The lever of a weighing cell must not swing more than 0.5 mm up or down near its tip. Without power it simply rests on this stop, with up to 1.4 N.

The stop is carried by a post of the frame. Datum: the middle of the post's top face, y toward the lever's pivot, z up.

- Post: y = ±4.5, with M3 threads in its top at x = ±12. A slot in the middle, 14 mm wide and 21 mm deep, runs right through it along y.
- Lever tip: a vane 1.6 mm thick and 5 mm high, centred at x = 0, z = −10.5. It comes from the pivot's side and ends inside the slot, at y = −1.
- Magnet and its hood: begin at y = 8.5.

The lever is already hanging when the stop goes on, and only the side away from the pivot is free to reach. Yearly need: 4,000.

One bent piece of 1 mm stainless 304 can do this: a flat on top of the post and a leg that hangs down on its pivot side, with a window round the vane.

The window is 6 mm high for the 5 mm vane, which gives 0.5 mm each way, and 4 mm wide, so the vane doesn't touch at the sides. Since it is closed all round, it has to be threaded over the vane's tip. That sets the leg's width: at 12 mm it passes through the 14 mm slot from the free side. It reaches 15.5 mm down, within the slot's 21 mm.

The leg stands at y = 6 to 7. That leaves 1.5 mm to the post, so the 1 mm bend radius clears its edge, and 1.5 mm to the magnet's hood. The top flat is 34 x 9 mm with two 3.4 mm holes. The force is tiny, so 1 mm is stiff enough. The piece is laser-cut, bent once and tumbled.

CAD program (build123d, mm):

```python
"""Lever stop. Its origin lies on top of the frame's post, between its screws."""

from build123d import *

SLOT_W = 14
POST_T = 9
GUIDE_HIGH = 63
GUIDE_X = 12
HANGER_W = 34
BEAM_Z = 52.5
VANE_H = 5
LEVER_PLAY, STOP_T = 0.5, 1


def channel(width, height, t, radius=None):
    """The section of sheet bent to a U, standing on the origin."""
    radius = radius or t
    with BuildSketch() as section:
        with Locations((0, height)):
            RectangleRounded(width, 2 * height, radius + t)
            RectangleRounded(width - 2 * t, 2 * (height - t), radius, mode=Mode.SUBTRACT)
        Rectangle(2 * width, 2 * height, mode=Mode.INTERSECT)
    return section.sketch


leg, drop = POST_T / 2 + 2 * STOP_T + 0.5, GUIDE_HIGH - BEAM_Z
with BuildPart() as stop:
    with BuildSketch(Plane.YZ):
        with Locations(Location((0, STOP_T), 180)):
            add(channel(2 * leg, drop + 6, STOP_T))
        split(bisect_by=Plane.YZ)
    extrude(amount=SLOT_W / 2 - 1, both=True)
    with BuildSketch():
        RectangleRounded(HANGER_W, POST_T, 1)
        with GridLocations(2 * GUIDE_X, 0, 2, 1):
            Circle(1.7, mode=Mode.SUBTRACT)
    extrude(amount=STOP_T)
    with Locations((0, leg, -drop)):
        Box(4, 4, VANE_H + 2 * LEVER_PLAY, mode=Mode.SUBTRACT)

result = stop.part
```
